- Locks five contacts into the nose of a car charging connector, and the nose into its handle.
- Datum: the nose's rear face, on its axis; z backward, flat side toward +y.
- Contacts: collars' rear faces at z = -3.4. Three have 3.9 mm stems at (0, 0) and (±16, 0), two have 2.6 mm stems at (±8, 11.2).
- Nose: bosses for 2.9 x 9.5 tapping screws at (±16.5, 11) and (±8, -13.9), holes 6.6 mm deep.
- Handle: its front wall lies just ahead of the datum, with a 48.3 mm round opening. Inside there is room to 30 mm either side and 24 toward the flat. Two ribs, 2 mm wide, reach in to x = ±25.5 and must stop rotation.
- A resistor 2.6 mm thick, between the earth stem and the stem at (-8, 11.2), must pass through when this part is fitted.
- Pins push the contacts back with up to 100 N; the cable pulls the handle with 150 N.

Everything here is held by one face or another, so the part is a plate with sleeves. PA6-GF30 V0 keeps it stiff and insulating, and injection moulding makes all holes in one shot.

The plate is 3.5 mm thick and 57 mm across. Its round sides overlap the handle's opening by about 4.3 mm, and that ledge takes the cable's pull: 150 N over four screws is 38 N each. The screws keep 6 mm in the bosses.

Five sleeves reach 3.4 mm forward and end on the contacts' collars. Their bores are 0.6 mm wider than the stems, which pass through as the plate comes on. Slots 2.5 mm wide in the rim take the handle's ribs.

A 3 mm slot from the earth stem to the signal stem lets the resistor through. All holes are formed from the back, where the mould parts.

The model, in build123d:

```python
"""Retainer. Here z points forward and x is reversed against the brief's datum; the nose's rear face lies at z = -7.4."""

from math import radians, tan
from build123d import *

DRAFT, PIN_DRAFT = 1, 0.6
WAYS = {"L": (16, 0), "N": (-16, 0), "PE": (0, 0), "CP": (-8, 11.2), "PP": (8, 11.2)}  # a female face reads CP PP / N PE L1 / L3 L2, flat up
EMPTY_WAYS = [(-8, -13.9), (8, -13.9)]
POWER = dict(tube=13.8, mouth=6.4, seat=9.4, land=9.6, groove=7.5, cord=1.5, collar=11.5, barrel=3.9, wire=2.3,
             tip=24, bore=5.7, band=2.5, relief=6.3, fingers=8.2, slit=1, slit_l=17.5)
EARTH = POWER | dict(tip=26)  # stands ahead, so that earth makes first and breaks last
SIGNAL = dict(tube=9.3, mouth=3.4, seat=5.6, land=5.8, groove=4.5, cord=1, collar=7.5, barrel=2.6, wire=1.2,
              tip=22, bore=2.8, band=2, relief=3.2, fingers=4.4, slit=0.6, slit_l=12)  # set back, so that the pilot breaks first
FLANGE_T = 4
SPIGOT_END = -7.4
RETAINER_D = 57
RETAINER_FLAT = 21.5
RETAINER_T = 3.5
KEY_W = 2
RETAINER_SCREWS = [(-16.5, 11), (16.5, 11), *EMPTY_WAYS]
ADD = Mode.ADD
CUT = Mode.SUBTRACT
STANDING = (Align.CENTER, Align.CENTER, Align.MIN)


def post(d, root, tip, at=((0, 0),), mode=ADD, draft=PIN_DRAFT):
    """Round posts or cored holes along z, d across at the tip and wider at the root."""
    radii = (d / 2 + abs(tip - root) * tan(radians(draft)), d / 2)
    with Locations([(x, y, min(root, tip)) for x, y in at]):
        if draft:
            Cone(*(radii if tip > root else radii[::-1]), abs(tip - root), align=STANDING, mode=mode)
        else:
            Cylinder(d / 2, abs(tip - root), align=STANDING, mode=mode)


def pad(outline, root, tip, mode=ADD, draft=DRAFT):
    """A pad or pocket along z that has the outline at its root and narrows toward its tip."""
    for face in outline.moved(Pos(0, 0, root)).faces():
        facing = face if face.normal_at().Z * (tip - root) > 0 else -face
        extrude(facing, abs(tip - root), taper=draft, mode=mode)


def oblong(length, width, radius=0, at=((0, 0),)):
    with BuildSketch() as outline:
        with Locations(*at):
            RectangleRounded(length, width, radius) if radius else Rectangle(length, width)
    return outline.sketch


def dee(d, flat, corner=8):
    """The Type 2 outline: a circle with one flat."""
    with BuildSketch() as outline:
        Circle(d / 2)
        split(bisect_by=Plane.XZ.offset(-flat))
        fillet(outline.vertices().group_by(Axis.Y)[-1], corner)
    return outline.sketch


CONTACTS = [(POWER, [WAYS["L"], WAYS["N"]]), (EARTH, [WAYS["PE"]]), (SIGNAL, [WAYS["CP"], WAYS["PP"]])]
TOWARD_PP = Plane((0, 0, 0), x_dir=WAYS["PP"]).location


def resistor_slot():
    """Lets the retainer pass over the coding resistor."""
    reach = Vector(WAYS["PP"]).length
    return oblong(reach, 3, at=[(reach / 2, 0)]).moved(TOWARD_PP)


back = SPIGOT_END - RETAINER_T
with BuildPart() as retainer:
    pad(dee(RETAINER_D, RETAINER_FLAT, 16) - oblong(8, KEY_W + 0.5, at=[(-29, 0), (29, 0)]), SPIGOT_END, back, draft=0)
    for size, ways in CONTACTS:
        post(size["barrel"] + 3.8, SPIGOT_END, -FLANGE_T, ways)
        post(size["barrel"] + 0.6, back, -FLANGE_T, ways, CUT)
    post(3.2, back, SPIGOT_END, RETAINER_SCREWS, CUT)
    pad(resistor_slot(), back, -FLANGE_T, CUT)

result = retainer.part
```
